Two of a small drone's four rotors turn clockwise seen from above, and each needs two blades that swing freely on their pivots, so that they can be laid aside for packing; that makes 200,000 a year. The pivots are 5 mm either side of the rotor's centre, each a screw with a 2.5 mm shoulder 4.3 mm long and a head 3.8 mm across and 1.2 high. A rotor must lift 0.57 N in hover at 9,300 rpm for about 6 mN m, and 1.1 N at full power, turning at up to 15,000 rpm, and the hull, seen from above, comes within 61 mm of the rotor's centre.

Thrust costs least power on a large disc, so the blade runs out to 54.5 mm from its pivot. That is 59.5 mm from the rotor's centre, just clear of the hull. It is moulded in nylon with 30% glass, which keeps so thin a blade stiff.

The chord is widest, 15.2 mm, at 21 mm out and narrows to 3.8 at the tip. The pitch falls from 20° to 7° as the speed rises along the blade. Sections are cambered by 3% with a round nose. Behind the nose they keep at least 0.85 mm measured upright, which is 0.77 mm square to the blade where it is steepest, until the last millimetre, then run out to a 0.4 mm edge that the mould can fill. A finer edge would save some torque.

The hub is 5.8 mm across, so two fit on pivots 10 mm apart. It is 5.2 high, with the screw head sunk 1.1 mm. That leaves 0.2 mm of end play, and the spin pulls the blade straight.

The model, in FreeCAD:

```python
"""Clockwise blade."""

import math
import FreeCAD as App
import Part
from FreeCAD import Vector

PLAY = 0.2
HUB_D = 5.8
HUB_H = 5.2
PIVOT_D = 2.5
PIVOT_HEAD = (3.8, 1.2)
PIVOT_SINK = 1.1
BLADE_CAMBER = 0.03  # camber over chord; nose and back are those of the four-digit NACA sections
BLADE_TAIL, BLADE_RUN, BLADE_EDGE = 0.85, 1, 0.4  # a section keeps the least wall, then runs out to a land at the trailing edge
BLADE = [  # along the blade: leading edge, trailing edge, height, pitch angle, thickness
    (2, 1.8, -1.8, 3.2, 0, 1.7), (5, 3.1, -3.1, 3.3, 11, 1.6), (9.5, 4.9, -5.5, 3.2, 20, 1.4), (15, 5.9, -7.7, 3, 20, 1.3),
    (21, 5.9, -8.6, 2.6, 18, 1.25), (28.5, 5.4, -8.7, 2.2, 15, 1.2), (36, 4.6, -8.1, 1.9, 12, 1.15), (43.5, 3.6, -6.8, 1.7, 10, 1.1),
    (49, 3, -5.5, 1.6, 8, 1.05), (52.5, 2.3, -4.3, 1.6, 7, 1), (54.5, 0.6, -3.2, 1.6, 7, 0.95)]


def blade_point(row, along, off=0):
    """A point of a section, along the chord from the nose (0) to the trailing edge (1), and so far off the camber line."""
    x, lead, trail, z, pitch, thick = row
    y = lead + (trail - lead) * along
    camber = 4 * BLADE_CAMBER * (lead - trail) * along * (1 - along) * bool(pitch)
    return Vector(x, y, z + y * math.tan(math.radians(pitch)) + camber + off)


def blade_section(row):
    """A round nose, the greatest thickness at about four tenths of the chord, and a short taper to the trailing edge."""
    body, steps, points = 1 - BLADE_RUN / (row[1] - row[2]), range(-6, 7), []
    for k in steps:
        u = (k / steps[-1]) ** 2
        half = 5 * (row[5] - 0.3 * BLADE_TAIL) * (0.2969 * u ** 0.5 - 0.126 * u - 0.3516 * u ** 2 + 0.2843 * u ** 3 - 0.1036 * u ** 4) + BLADE_TAIL / 2 * u
        points.append(blade_point(row, body * u, math.copysign(half, k)))
    tail = [points[-1], blade_point(row, 1, BLADE_EDGE / 2), blade_point(row, 1, -BLADE_EDGE / 2), points[0]]
    curve = Part.BSplineCurve()
    curve.interpolate(Points=points, Parameters=[float(k) for k in steps])
    return Part.Wire([curve.toShape(), *Part.makePolygon(tail).Edges])


def make_anticlockwise_blade():
    """Along +x from its pivot, the leading edge at +y."""
    hub, bore, well, waist = HUB_D / 2, (PIVOT_D + PLAY) / 2, PIVOT_HEAD[0] / 2 + 0.15, BLADE[0][3]
    profile = [
        (bore, 0), (hub - 0.05, 0), (hub, waist), (hub - 0.03, HUB_H),
        (well + 0.02, HUB_H), (well, HUB_H - PIVOT_SINK), (bore + 0.04, HUB_H - PIVOT_SINK), (bore, 0)]
    face = Part.Face(Part.makePolygon([Vector(x, 0, z) for x, z in profile]))
    body = face.revolve(Vector(0, 0, 0), Vector(0, 0, 1), 360)
    blade = Part.makeLoft([blade_section(row) for row in BLADE], True, False, False, 8)
    return body.fuse(blade)


result = make_anticlockwise_blade().mirror(Vector(0, 0, 0), Vector(0, 1, 0))
Part.show(result)
```
